This piece hangs a wafer lift's guide rail under a vacuum chamber, 300 a year, in a space 150 mm wide and 170 mm deep where mass counts. Measured from the rail's chamber end and its foot: the chamber face is 10.7 mm beyond the end; the lift shaft's axis is 75 mm above the foot, with four M8 round it on 113 x 56.5 mm and an 88.9 mm port to keep open; the rail, 60 mm wide and 150 long, takes M5 screws 25 and 125 mm along, 15 off centre, and 4 mm dowels at 50 and 100. A 58 mm wide bearing housing, level with the foot, fills the 9 mm beyond the rail's end, a 64 mm wide carriage rises above it almost to the chamber, the motor-end housing, from 150 mm on, reaches 11 mm below the foot, a sensor strip flanks the rail from 27 mm on, 10 mm above the foot, and thrust on the shaft's axis peaks at 1,790 N.

Thrust acts 75 mm from the rail's foot, so the corner between chamber plate and rail bed carries a large moment. I mill both from one 6061-T6 billet: no joint there, no pattern to pay for, and a third of steel's mass.

The plate is 12.7 mm thick. The bed is 72 wide and 25 thick, with a pocket of 82 x 58 x 15 mm underneath that saves 0.19 kg. At the pocket, 1,790 N at 82 mm from the section's centroid gives about 65 MPa, which the alloy carries easily.

Two sloping arms tie the plate to the bed and end at 26 mm, before the sensor strip. The notch between them is 66 mm wide, 1 mm clear of the carriage on each side. Below the bearing housing the bed is relieved by 1.5 mm, so the housing can be centred without touching. The plate's top edge also has two M4 holes, 76 mm apart.

CAD program (build123d, mm):

```python
"""Bracket. x runs along the rail from its chamber end; z rises from the bracket's underside, 25 below the rail's foot."""

from build123d import *

PITCH = {1.6: 0.35, 2: 0.4, 2.5: 0.45, 3: 0.5, 4: 0.7, 5: 0.8, 6: 1.0}
DOWEL_PRESS = 0.01  # the hole that holds an m6 dowel is reamed so much under size; the rail's is H7
LEAD_IN = 0.4  # chamfer on the dowel, bolt and edge holes
PLATE_W, PLATE_H, PLATE_T, PLATE_R, PLATE_EDGE = 135, 153, 12.7, 16, 0.8
PLATE_X = 2  # the end plate's inner face
SHAFT_Z, OPENING_D = 100, 88.9  # the lift shaft's axis, and the opening round it
BOLT_PITCH, BOLT_D = (113, 56.5), 9  # four M8 bolts into the chamber
EDGE_HOLE_PITCH, EDGE_THREAD = 76, 8
ARM_ROOT_W, ARM_FOOT_W, ARM_END, ARM_TIP_Z, ARM_TIP_R, ARM_TIP_Y = 106, 89, 26, 54, 10, 39
ARM_FOOT_Z = 50
BED_W, BED_END, NOTCH_W = 72, 145, 66
BED_T, LIP_H, BED_R = 25, 6, 9
SEAT_START, RELIEF, RELIEF_R, RELIEF_ENDS = 18.5, 1.5, 5, (19.5, 28)  # the rail's seat, and the relief before it
BED_POCKET, BED_POCKET_X = (82, 58, 15), 75
BED_THREAD = 11
RAIL_HOLES = [(x, y) for x in (25, 125) for y in (-15, 15)]
RAIL_DOWELS, RAIL_DOWEL_D, RAIL_DOWEL_L = [(50, 0), (100, 0)], 4, 12
DOWN = (Align.CENTER, Align.CENTER, Align.MAX)


def facing(x, way=1, z=0):
    """A plane across the rail that looks along way, with its Y up."""
    return Plane((x, 0, z), x_dir=(0, way, 0), z_dir=(way, 0, 0))


def sink(d, depth):
    Cylinder(d / 2, depth, align=DOWN, mode=Mode.SUBTRACT)


def mouth(d, width=LEAD_IN):
    Cone(d / 2, d / 2 + width, width, align=DOWN, mode=Mode.SUBTRACT)


def seat(d, depth):
    sink(d, depth)
    mouth(d)


def drilled_depth(size, thread):
    return thread + 2.5 * PITCH[size]


def tapped(size, thread):
    sink(size, thread)
    sink(size - PITCH[size], drilled_depth(size, thread))


def dowel_hole(d, depth):
    """Reamed to the dowel's depth, and drilled a little further."""
    seat(d, depth)
    sink(round(d) - 0.2, depth + 1)


def arm_tip(side):
    """What rounds an arm's tip, in plan."""
    with BuildSketch() as sketch:
        with Locations((ARM_END - ARM_TIP_R, side * ARM_TIP_Y)):
            Rectangle(2 * ARM_TIP_R, 2 * ARM_TIP_R, align=(Align.MIN, Align.MIN if side > 0 else Align.MAX))
            Circle(ARM_TIP_R, mode=Mode.SUBTRACT)
    return sketch.sketch


outer, lip = PLATE_X - PLATE_T, BED_T + LIP_H
with BuildPart() as part:
    # End plate; its lower inner edge stays square where the bed joins
    with BuildSketch(facing(outer)):
        RectangleRounded(PLATE_W, PLATE_H, PLATE_R, align=(Align.CENTER, Align.MIN))
    extrude(amount=PLATE_T)
    chamfer(part.faces().filter_by(Axis.X).edges(), PLATE_EDGE)
    with Locations(facing(PLATE_X)):
        Box(PLATE_W - 2 * PLATE_R, PLATE_EDGE, PLATE_EDGE, align=(Align.CENTER, Align.MIN, Align.MAX))
        with Locations(*[(side * (PLATE_W / 2 - PLATE_R), -PLATE_EDGE) for side in (-1, 1)]):
            mouth(0, 2 * PLATE_EDGE)
    # Bed and arms: the side view, cut to the end view and to the plan
    with BuildPart() as body:
        with BuildSketch(Plane.XZ):
            Polygon((PLATE_X, 0), (BED_END, 0), (BED_END, lip), (ARM_END, lip), (ARM_END, ARM_TIP_Z), (PLATE_X, SHAFT_Z), align=None)
        extrude(amount=PLATE_W / 2, both=True)
        with BuildSketch(facing(PLATE_X)):
            Polygon((-ARM_FOOT_W / 2, ARM_FOOT_Z), (ARM_FOOT_W / 2, ARM_FOOT_Z), (ARM_ROOT_W / 2, SHAFT_Z), (-ARM_ROOT_W / 2, SHAFT_Z), align=None)
            Rectangle(PLATE_W, ARM_FOOT_Z, align=(Align.CENTER, Align.MIN))
        extrude(amount=BED_END, mode=Mode.INTERSECT)
        for side in (-1, 1):
            with BuildSketch():
                with Locations((PLATE_X + BED_END, side * (BED_W + PLATE_W) / 2)):
                    RectangleRounded(2 * BED_END, PLATE_W, BED_R)
            extrude(amount=ARM_FOOT_Z, mode=Mode.SUBTRACT)
            with BuildSketch(Plane.XY.offset(ARM_FOOT_Z)):
                add(arm_tip(side))
            extrude(amount=SHAFT_Z, mode=Mode.SUBTRACT)
    # Opening for the lift shaft, and the notch in which the rail ends
    with BuildSketch(facing(outer)):
        with Locations((0, SHAFT_Z)):
            Circle(OPENING_D / 2)
        with Locations((0, BED_T - RELIEF + RELIEF_R)):
            Rectangle(NOTCH_W, SHAFT_Z - BED_T, align=(Align.CENTER, Align.MIN))
            with GridLocations(NOTCH_W - 2 * RELIEF_R, 0, 2, 1):
                Circle(RELIEF_R)
    extrude(amount=RELIEF_ENDS[1] - outer, mode=Mode.SUBTRACT)
    with Locations((outer, 0, BED_T - RELIEF)):
        Box(RELIEF_ENDS[0] - outer, NOTCH_W - 2 * RELIEF_R, LIP_H, align=(Align.MIN, Align.CENTER, Align.MIN), mode=Mode.SUBTRACT)
    with BuildSketch(Plane.XY.offset(BED_T)):
        with Locations((SEAT_START, 0)):
            RectangleRounded(BED_END, NOTCH_W, BED_R, align=(Align.MIN, Align.CENTER))
    extrude(amount=LIP_H, mode=Mode.SUBTRACT)
    with BuildSketch():
        with Locations((BED_POCKET_X, 0)):
            RectangleRounded(*BED_POCKET[:2], BED_R + 1)
    extrude(amount=BED_POCKET[2], mode=Mode.SUBTRACT)
    with Locations(facing(PLATE_X, z=SHAFT_Z)):
        with GridLocations(*BOLT_PITCH, 2, 2):
            seat(BOLT_D, PLATE_T)
    with Locations((PLATE_X - PLATE_T / 2, 0, PLATE_H)):
        with GridLocations(0, EDGE_HOLE_PITCH, 1, 2):
            tapped(4, EDGE_THREAD)
            mouth(4)
    with Locations(Plane.XY.offset(BED_T)):
        with Locations(*RAIL_HOLES):
            tapped(5, BED_THREAD)
        with Locations(*RAIL_DOWELS):
            dowel_hole(RAIL_DOWEL_D - DOWEL_PRESS, RAIL_DOWEL_L / 2)

result = part.part
```
